Two ultrasonic rangers let a slow outdoor robot notice obstacles ahead. They need a housing that holds them level, facing forward, and covers their boards and plugs from sun and dust. The machine works in dry weather only.

Take the line through the sensor cans as height 0, and x from the middle.

- The rangers are centred at x ±41. Each has two cans, 16 mm across and 12 mm long, 26 mm apart, on a 45 × 20 × 1.6 mm board.
- Board holes for 1.7 mm screws lie at (−20.3, −8) and (20.3, 8) from each ranger's centre.
- Plugs hang from the boards' lower edges to −24, and reach 19 mm behind the cans' front.
- A metal plate, 160 mm wide, closes the back. It has 3.4 mm holes at x ±71, heights 5 and −28.
- One 4 mm cable enters at the left end, at height −5.
- Twenty a year.

Everything is fitted from behind, so the pod is an open-backed tray that the plate closes. Printed ASA suits it: it stands sunlight, and 20 a year would not pay for a mould. Printed on its front face, the tray and all its posts rise without supports.

It is 160 × 50 × 22 mm with 2 mm walls. The height is uneven about the cans, 13 mm above and 37 mm below, because the plugs and their wires need the lower space. The 22 mm depth leaves 3 mm behind the plugs.

The cans pass through 16.5 mm holes and end flush with the front, so no wall stands in their beam. Seats 12 mm from the front carry the boards, with 1.3 mm pilot holes. Four 7 mm posts near the ends take 2.9 mm tapping screws through the plate. A 4.4 mm notch in the left rim lets the cable in, and the plate closes it. The notch is 0.4 mm wider than the cable and doesn't hold it, so with the notch alone a pull would reach the rangers' plugs. A 2.5 mm wide cable tie, drawn tight round the cable just inside the rim, takes the pull: it is 6.2 mm across, too big to pass the notch. Its head points down, where there is room. The notch is 5.5 mm deep, so that the tie's 1.1 mm band lies 0.4 mm clear of the plate; in a notch 4.4 mm deep the band would stand 0.7 mm proud of the rim. The band also covers most of the 1.5 mm gap that this leaves behind the cable.

CAD program (CadQuery, mm):

```python
"""Sensor pod. z = 0 is the front face, z runs aft to the open back, and y is up."""

import math
import cadquery as cq

SIDES = (1, -1)  # right, left
POD_L = 160
POD_DEPTH = 22
POD_TOP = 355
POD_H, POD_Z = 50, POD_TOP - 13  # the rangers' height; their plugs hang in the room below them
POD_WALL, POD_SCREWS, POD_CABLE_Z = 2, ((-71, 5), (71, 5), (-71, -28), (71, -28)), -5
RANGER_X, RANGER_CANS, RANGER_CAN_D, RANGER_CAN_L = 41, 26, 16, 12  # HC-SR04
RANGER_HOLES = ((-20.3, -8), (20.3, 8))


def holes(points, d, z=0):
    """Circles on a plane, to be extruded as holes."""
    return cq.Workplane("XY", origin=(0, 0, z)).pushPoints(points).circle(d / 2)


middle, seats = (0, POD_TOP - POD_H / 2 - POD_Z), [(s * RANGER_X + x, y) for s in SIDES for x, y in RANGER_HOLES]
pod = (
    cq.Workplane("XY", origin=(*middle, 0))
    .box(POD_L, POD_H, POD_DEPTH, centered=(True, True, False))
    .edges("|Z")
    .fillet(4)
    .faces("<Z")
    .edges()
    .chamfer(0.8)
)
cavity = (
    cq.Workplane("XY", origin=(*middle, POD_WALL))
    .box(POD_L - 2 * POD_WALL, POD_H - 2 * POD_WALL, POD_DEPTH, centered=(True, True, False))
    .edges("|Z")
    .fillet(2)
)
pod = pod.cut(cavity)
pod = pod.union(holes(POD_SCREWS, 7, POD_WALL).extrude(POD_DEPTH - POD_WALL))
posts = (
    cq.Workplane("XY", origin=(0, 0, POD_WALL))
    .pushPoints([(x, y + math.copysign(1, y)) for x, y in seats])
    .slot2D(2 + 5.4, 5.4, 90)
    .extrude(RANGER_CAN_L - POD_WALL)
)
pod = pod.union(posts)
pod = pod.cut(holes(POD_SCREWS, 2.3, POD_DEPTH).extrude(-10))
pod = pod.cut(holes(seats, 1.3, RANGER_CAN_L).extrude(-7))
cans = [(s * RANGER_X + k * RANGER_CANS / 2, 0) for s in SIDES for k in SIDES]
pod = pod.cut(holes(cans, RANGER_CAN_D + 0.5).extrude(POD_WALL))
notch = (  # notch that lets the cable in, deep enough for the tie inside the rim to clear the plate
    cq.Workplane("YZ", origin=(-POD_L / 2, 0, 0))
    .center(POD_CABLE_Z, POD_DEPTH)
    .slot2D(2 * 3.3 + 4.4, 4.4, 90)
    .extrude(POD_WALL + 0.5, both=True)
)
pod = pod.cut(notch)

result = pod
```
